- Holds the main bearing of a turning table on a lifter's aluminium plate.
- Heights are from the plate's top face. The plate has a 90 H7 bore and six M5 threads on a 125 circle.
- Bearing: crossed roller, 60 x 90 x 13, lower face at 4.5 mm. Its outer ring has a grease groove at mid-height and must be reached by a grease gun from the side.
- A retaining ring, 111.9 mm across and 8.5 thick, clamps the outer ring from above with eight M4 screws on a 100 circle.
- A ring 68 mm across turns just below the bearing.
- A stop dog hangs from the table to 1.5 mm above the plate. Its inner end is 72 mm from the axis, and it swings through 180 degrees, round one half of the drum only.
- The table's underside is at 30 mm; the M5 screws must be reachable from above.
- Loads: 490 N down, 25 N m of tilt, 1.7 kN sideways at each stop.
- 200 pieces a year.

The sideways blow has to reach the plate without shifting the bearing. A 3 mm spigot in the plate's bore locates the drum, and six M5 screws in counterbores hold it down.

I turn it from aluminium 6061, with the outside, bearing seat and retainer recess in one chucking, so that they share an axis. The bearing seat is 12.8 mm deep, 0.2 less than the ring, so the retainer clamps the ring and not the drum. Below it, an 81 mm bore leaves 6.5 mm round the turning ring.

The drum is 25 mm high, 5 mm short of the table. Its 139 mm diameter leaves 2 mm outside the screws' counterbores and 1.5 mm between them and the recess.

A 3 mm grease hole runs in at mid-height of the bearing, from an M6 thread on a small spot face. It lies midway between two M5 screws and misses the nearest M4 thread by 3 mm. The drum clears the stop dog by 2.5 mm, but the grease nipple reaches 79.5 mm from the axis and would be struck. So the drum must be bolted on with the nipple in the half that the dog leaves free, 60 degrees from one of the dog's end positions.

The model, in CadQuery:

```python
"""Bearing drum."""

import cadquery as cq

SLIP = 0.02  # off a pilot that goes into an H7 bore
LEAD_IN = 0.5
CLEAR = {4: 4.5, 5: 5.5, 6: 6.6, 8: 9}
COUNTERBORE = {4: (8, 4.5), 5: (10, 5.5), 8: (15, 8.3)}  # diameter, depth
LIFT_BORE = 90
DRUM_D, DRUM_H, DRUM_CIRCLE = 139, 25, 125
DRUM_SPIGOT, DRUM_BORE, DRUM_FLOOR = 3, 81, 4.5
BEARING_OD = 90
BEARING_B = 13
BEARING_PINCH = 0.2
GREASE_ANGLE, GREASE_WAY_D, GREASE_SPOT_D, GREASE_SPOT_DEEP, GREASE_THREAD = 60, 3, 10, 0.5, 7.5
NIPPLE_D = 6
RETAINER_D = 112
RETAINER_CIRCLE = 100
M4_DEEP = 9.5
RECESS_FLOOR = DRUM_FLOOR + BEARING_B - BEARING_PINCH
SPIGOT_D = LIFT_BORE - SLIP

# (radius, z) points of the turned walls
DRUM_OUT = [
    (DRUM_D / 2 - 1, DRUM_H),
    (DRUM_D / 2, DRUM_H - 1),
    (DRUM_D / 2, LEAD_IN),
    (DRUM_D / 2 - LEAD_IN, 0),
    (SPIGOT_D / 2, 0),
    (SPIGOT_D / 2, -DRUM_SPIGOT + LEAD_IN),
    (SPIGOT_D / 2 - LEAD_IN, -DRUM_SPIGOT),
]
DRUM_IN = [
    (RETAINER_D / 2 + LEAD_IN, DRUM_H),
    (RETAINER_D / 2, DRUM_H - LEAD_IN),
    (RETAINER_D / 2, RECESS_FLOOR),
    (BEARING_OD / 2 + LEAD_IN, RECESS_FLOOR),
    (BEARING_OD / 2, RECESS_FLOOR - LEAD_IN),
    (BEARING_OD / 2, DRUM_FLOOR),
    (DRUM_BORE / 2, DRUM_FLOOR),
    (DRUM_BORE / 2, -DRUM_SPIGOT + LEAD_IN),
    (DRUM_BORE / 2 + LEAD_IN, -DRUM_SPIGOT),
]
GREASE_WAY_L = (DRUM_D - BEARING_OD) / 2

drum = (
    cq.Workplane("XZ")
    .polyline(DRUM_OUT + DRUM_IN[::-1])
    .close()
    .revolve(360, (0, 0), (0, 1))
    .copyWorkplane(cq.Workplane("XY", origin=(0, 0, DRUM_H)))
    .polarArray(DRUM_CIRCLE / 2, 30, 360, 6)
    .cboreHole(CLEAR[5], *COUNTERBORE[5])
    .copyWorkplane(cq.Workplane("XY", origin=(0, 0, RECESS_FLOOR)))
    .polarArray(RETAINER_CIRCLE / 2, 22.5, 360, 8)
    .hole(4, M4_DEEP)
)

# leads to the groove round the bearing's outer ring
port = cq.Workplane("YZ", origin=(DRUM_D / 2 - GREASE_SPOT_DEEP, 0, DRUM_FLOOR + BEARING_B / 2))
grease_port = (
    port.circle(GREASE_SPOT_D / 2).extrude(2 * GREASE_SPOT_DEEP)
    .union(port.circle(NIPPLE_D / 2).extrude(-GREASE_THREAD))
    .union(port.circle(GREASE_WAY_D / 2).extrude(-GREASE_WAY_L))
    .rotate((0, 0, 0), (0, 0, 1), GREASE_ANGLE)
)

result = drum.cut(grease_port)
```
